Please design the bed that a flat conveyor belt slides on. The belt is 254 mm wide and 1.5 mm thick, and runs over two 32 mm rollers 1,050 mm apart; it returns underneath. Take the inner roller's axis as datum. The rollers' bearing plates bolt to the bed's sides, 288 mm apart, with M6 screws at the height of the roller axes, and must slide lengthwise to tension the belt. Feet stand at 165 and 395 mm, and brackets hold the sides at 535 and 590 mm. Beyond that the bed overhangs, with up to 150 N at the far roller from a batch, the roller and its motor. The tip should sag less than 0.5 mm. One per machine, 24 a year, in a dry hall.

Everything fixes to the sides at one height, so the bed is a conveyor profile with a T-slot along each side on the rollers' axis. Plates, feet and brackets then slide and clamp anywhere. At 24 a year it is sawn from bar, 1,010 mm long, and anodised. It ends 20 mm short of each roller axis.

The deck is 4 mm thick and lies 0.1 mm below the rollers' top, so the belt runs on without a step. Lips 258 mm apart leave the belt 2 mm on each side. Four ribs stiffen the deck and end 8 mm above the returning belt.

The section has about 250,000 mm⁴. Over the 460 mm overhang, 150 N bends it by 150 x 460³ / (3 x 69,000 x 250,000) = 0.3 mm.

The part in CadQuery (millimetres):

```python
"""Outfeed bed. z runs along the belt; z = 0 is the bed's inner end, 20 mm outward of the inner roller's axis."""

import cadquery as cq

SIDES = (-1, 1)
SLOT = 8
LIP = 4.5
SLOT_DEEP = 12.2
SLOT_WIDE = 20
ROLLER_D = 32
BED_WIDE, BED_SHORT = 288, 20  # the bed ends short of each roller
OUTFEED = (265, 1315)  # the rollers' axes, from the machine's middle


def slot_points():
    """A T-slot in a face that lies on y = 0, with the metal below it."""
    mouth = [(SLOT / 2, 1), (SLOT / 2, -LIP), (SLOT_WIDE / 2, -LIP), (SLOT_WIDE / 2, -7), (4.8, -SLOT_DEEP)]
    return mouth + [(-x, y) for x, y in mouth[::-1]]


def bed(length):
    """Across the belt; the rollers' axis lies on y = 0."""
    w, deck = BED_WIDE / 2, ROLLER_D / 2 - 0.1
    ribs = [p for x in (88, 32) for p in ((x + 2, deck - 4), (x + 2, -8), (x - 2, -8), (x - 2, deck - 4))]
    half = [(w - 15, deck), (w - 15, 18), (w, 18), (w, -19.5), (w - 15.5, -19.5), (w - 15.5, deck - 4), *ribs]
    body = cq.Workplane("XY").polyline(half + [(-x, y) for x, y in half[::-1]]).close().extrude(length)
    for s in SIDES:
        slot = cq.Workplane("XY").polyline([(s * (w + y), x) for x, y in slot_points()]).close().extrude(length)
        body = body.cut(slot)
    return body


ends = OUTFEED

result = bed(ends[1] - ends[0] - 2 * BED_SHORT)
```
